Design the rod that carries a swivelling conduit holder out over a robot's forearm. We need 20 a year.

Count from the front face of a steel post, at the top of the steel foot plate on which the post stands. The plate runs forward 110 mm from that face. The rod may be joined to both post and plate.

The holder is a bought part that clamps on a 22 mm round. It needs the last 40 mm of the rod straight and level, from 575 to 615 mm ahead of the post, with its axis 158 mm above the plate and on the same centre line. The conduit passes 102 mm above the rod's axis there and can pull with 100 N in any direction while the arm moves.

The holder fixes the outside at 22 mm and the far end's place; the way there is free. A straight rod from the post at 158 mm would hang on one small ring of weld. So I start low: the rod lies on the foot plate, its axis 11 mm up, and can be held along the plate's 110 mm as well as at the post.

It runs 175 mm forward, rises 147 mm and runs 440 mm on to the holder. Both bends lie in one plane and have a radius of 45 mm, about twice the diameter, so one bending tool makes both. The first begins 130 mm out, clear of the plate's edge.

The tube has a 2.5 mm wall. The conduit pulls 495 mm beyond the plate's edge and 249 mm above the rod's axis there, so 100 N at the worst slant gives 55,400 / 673 = 82 MPa in bending. Bare S355 bears that easily, also under repeated load, and tube is lighter on the arm than solid bar.

A weld along the plate would not bear it for long. It would end at the plate's edge, where the stress swings by 2 x 82 = 164 MPa as the pull reverses. Such a weld end bears about 56 MPa for two million swings, whatever the steel, and at 164 MPa only some 80,000. So weld the rod to the post only, and hold it down on the plate with two steel saddles for 22 mm tube, each with two M6 screws into the plate: one flush with the plate's front edge, the other 60 mm behind it. The weld at the post then takes the twist, 100 x 249 / (2 x 673) = 18.5 MPa, and little bending.

CAD program (CadQuery, mm):

```python
"""Conduit rod. The origin is on its axis at the post's face, 11 mm above the foot plate; x runs forward, z up."""

import cadquery as cq

ROD_D, ROD_BEND, ROD_PATH = 22, 45, (175, 147, 440)

a, up, b = ROD_PATH
path = (
    cq.Workplane("XZ")
    .moveTo(0, 0)
    .lineTo(a - ROD_BEND, 0)
    .tangentArcPoint((a, ROD_BEND), relative=False)
    .lineTo(a, up - ROD_BEND)
    .tangentArcPoint((a + ROD_BEND, up), relative=False)
    .lineTo(a + b, up)
)

result = (
    cq.Workplane("YZ")
    .circle(ROD_D / 2)
    .circle(ROD_D / 2 - 2.5)
    .sweep(path)
)
```
